We need a wall between the avionics and the battery bay of a drone, 500 a year. It stands on a deck and reaches a shelf 123.8 mm above it. Datum: deck top, centreline, and the wall's face toward the batteries.

It carries, on the side away from the batteries:
- two battery sockets, bodies 28 x 11 mm, passing through at x = ±32, height 104.5, each with M2.5 screws 21 mm to either side;
- a radio that sheds 8 W, four M2.5 on 58 x 40 mm, centred at height 39;
- a circuit board, four M3 on 94 x 20 mm, centred at height 78.

Deck and shelf each offer two M3 screws at x = ±44, 12 mm from the datum face on the avionics side. The batteries stop 4 mm behind the face, and a fan begins 19 mm in front of it. The hull is 126 mm wide inside at the top. On the deck, 16 mm in front of the face, two screw heads 5.7 mm across stand at x = ±62.5 and leave 119.3 mm between them. In a hard stop each battery pushes its socket forward with 50 N.

The wall has to hold screws on three faces and spread the radio's heat, so I make it a channel of 1.5 mm 5052-H32. This sheet bends without cracking at an inside radius of 1.5 mm. The web is 118 mm wide, and both flanges run 17 mm toward the avionics, which keeps them ahead of the batteries and clear of the fan.

The sockets pass through windows of 28.6 x 11.6 mm. That row is the weakest: windows and screw holes leave 44 mm of width. Two pushes of 50 N, 19 mm below the shelf, bend it with about 1.6 N m, or some 100 MPa, about half of what the sheet yields at.

Sheet this thin holds no useful thread, so all screw holes are 4.2 mm for clinch nuts. Outline and windows are laser-cut flat; the nut holes are drilled in a jig after bending, so that the bends' tolerance does not shift them.

The part in build123d (millimetres):

```python
"""Bulkhead."""

import functools
import math
from build123d import *

BELLY_T = 2.5
SEAM_H = 164
BLOCK_H = 37
DECK_H, DECK_T = BELLY_T + BLOCK_H, 1.5
DECK_TOP = DECK_H + DECK_T
PACK_X = 32
PACK_FLOOR = 56
PACK_PLUG_H = 84
BULKHEAD_Y, BULKHEAD_HALF, BULKHEAD_FLANGE, BULKHEAD_T, BULKHEAD_SCREW_X = -36, 59, 17, 1.5, 44
GASKET_SEAT = 0.8
SUPPLY_H = 119
SUPPLY_HOLES = (94, 20)
CLINCH_D = 4.2
RADIO_H, RADIO_HOLES = 80, (58, 40)
SOCKET_SIZE = (28, 11)
SOCKET_SCREW_X = 21
CORNERS = [(-1, -1), (1, -1), (1, 1), (-1, 1)]  # front right, front left, rear left, rear right


def sin(degrees):
    return math.sin(math.radians(degrees))


def tan(degrees):
    return math.tan(math.radians(degrees))


def grid(size, y=0):
    """The four corners of a hole pattern."""
    return [(sx * size[0] / 2, y + sy * size[1] / 2) for sx, sy in CORNERS]


def outline(points, radii=0):
    """A closed face through the points, each corner rounded by its radius."""
    corners = [(Vector(point), radii[k] if isinstance(radii, list) else radii) for k, point in enumerate(points)]
    if sum(a[0] * b[1] - b[0] * a[1] for a, b in zip(points, points[1:] + points[:1])) < 0:
        corners.reverse()
    rounds = []
    for k, (corner, radius) in enumerate(corners):
        back, on = (corners[k - 1][0] - corner).normalized(), (corners[(k + 1) % len(corners)][0] - corner).normalized()
        half = back.get_angle(on) / 2
        crown = corner + (back + on).normalized() * (radius / sin(half) - radius) if radius else None
        rounds.append((corner + back * (radius / tan(half)), crown, corner + on * (radius / tan(half))))
    edges = []
    for (start, crown, end), following in zip(rounds, rounds[1:] + rounds[:1]):
        edges += [Edge.make_three_point_arc(start, crown, end)] if crown else []
        edges.append(Edge.make_line(end, following[0]))
    return Face(Wire(edges))


def rounded_box(size, radius, centre=(0, 0)):
    return outline([(centre[0] + x, y) for x, y in grid(size, centre[1])], radius)


BULKHEAD_SCREWS = [(sx * BULKHEAD_SCREW_X, BULKHEAD_Y - BULKHEAD_FLANGE + 5) for sx in (-1, 1)]
SHELF_H = SEAM_H + GASKET_SEAT
SOCKET_H = PACK_FLOOR + PACK_PLUG_H + SOCKET_SIZE[1] / 2
SOCKET_HOLES = [(sx * PACK_X + side * SOCKET_SCREW_X, SOCKET_H) for sx in (-1, 1) for side in (-1, 1)]
BULKHEAD_FRONT = BULKHEAD_Y - BULKHEAD_T


def bulkhead_windows():
    """For the packs' sockets."""
    return [rounded_box([size + 0.6 for size in SOCKET_SIZE], 1, (sx * PACK_X, SOCKET_H)) for sx in (-1, 1)]


@functools.cache
def make_bulkhead():
    """A channel between deck and shelf that parts the avionics from the pack bay, carries sockets and supply board, and cools the radio.
    z = 0 lies 41 below the deck's top; the face toward the batteries is at y = -36, and the avionics lie toward -y."""
    t, tip, low, high = BULKHEAD_T, BULKHEAD_Y - BULKHEAD_FLANGE, DECK_TOP, SHELF_H
    section = [(tip, low), (BULKHEAD_Y, low), (BULKHEAD_Y, high), (tip, high), (tip, high - t), (BULKHEAD_FRONT, high - t), (BULKHEAD_FRONT, low + t), (tip, low + t)]
    with BuildPart() as part:
        extrude(Plane.YZ * outline(section, [0, 2 * t, 2 * t, 0, 0, t, t, 0]), BULKHEAD_HALF, both=True)
        with BuildSketch(Plane.XZ.offset(-BULKHEAD_Y)):
            add(bulkhead_windows())
            with Locations(*SOCKET_HOLES, *grid(RADIO_HOLES, RADIO_H), *grid(SUPPLY_HOLES, SUPPLY_H)):
                Circle(CLINCH_D / 2)
        extrude(amount=t, mode=Mode.SUBTRACT)
        with Locations(*BULKHEAD_SCREWS):
            Hole(CLINCH_D / 2)
    return part.part


result = make_bulkhead()
```
